Live terminals lie next to the drive of a 415 V switch. A warning belongs on the drive's front, above and below the operating panel, where a person with a screwdriver looks.

Requirements:

- A warning triangle 12 mm high, with a strip at least 5 mm wide beside it for small print.
- Surface: a flat, smooth polycarbonate field, 59 mm wide and at least 84 mm high. It is bounded by a housing edge on the left, a rounded step on the right and a step toward the panel.
- The warning should stand at the left edge, next to the terminals.
- Nothing may stand more than 0.5 mm proud, as a front plate passes close by.
- Indoor use, wiped now and then.
- Two on each switch, 40,000 a year.

The limit of 0.5 mm and the smooth field point to printed self-adhesive film. Polyester, 0.2 mm thick, withstands wiping, and a steel-rule die cuts it from the roll.

Its size follows from the print. A triangle 12 mm high is 13.9 mm wide. With a margin of 1.5 mm above and below, the label is 15 mm high. Its width of 22.5 mm holds the triangle, the same margins and a strip of 5.6 mm for the small print.

That is well under half of the field's width, so the label can stand close to the left edge and still lie wholly on the flat, clear of both steps. The corners have a radius of 1.2 mm, so that a cloth does not catch and lift them. The outline is symmetrical, and one die serves both places.

CAD program (OpenSCAD, mm):

```openscad
// Warning label.

$fn = 96;

LABEL_T = 0.2;
WARNING_W = 22.5;
WARNING_H = 15;
CORNER_R = 1.2;

module rect(x0, x1, y0, y1, r = 0) {
    translate([x0, y0])
        offset(r = r)
            offset(delta = -r)
                square([x1 - x0, y1 - y0]);
}

linear_extrude(height = LABEL_T)
    rect(0, WARNING_W, -WARNING_H / 2, WARNING_H / 2, CORNER_R);
```
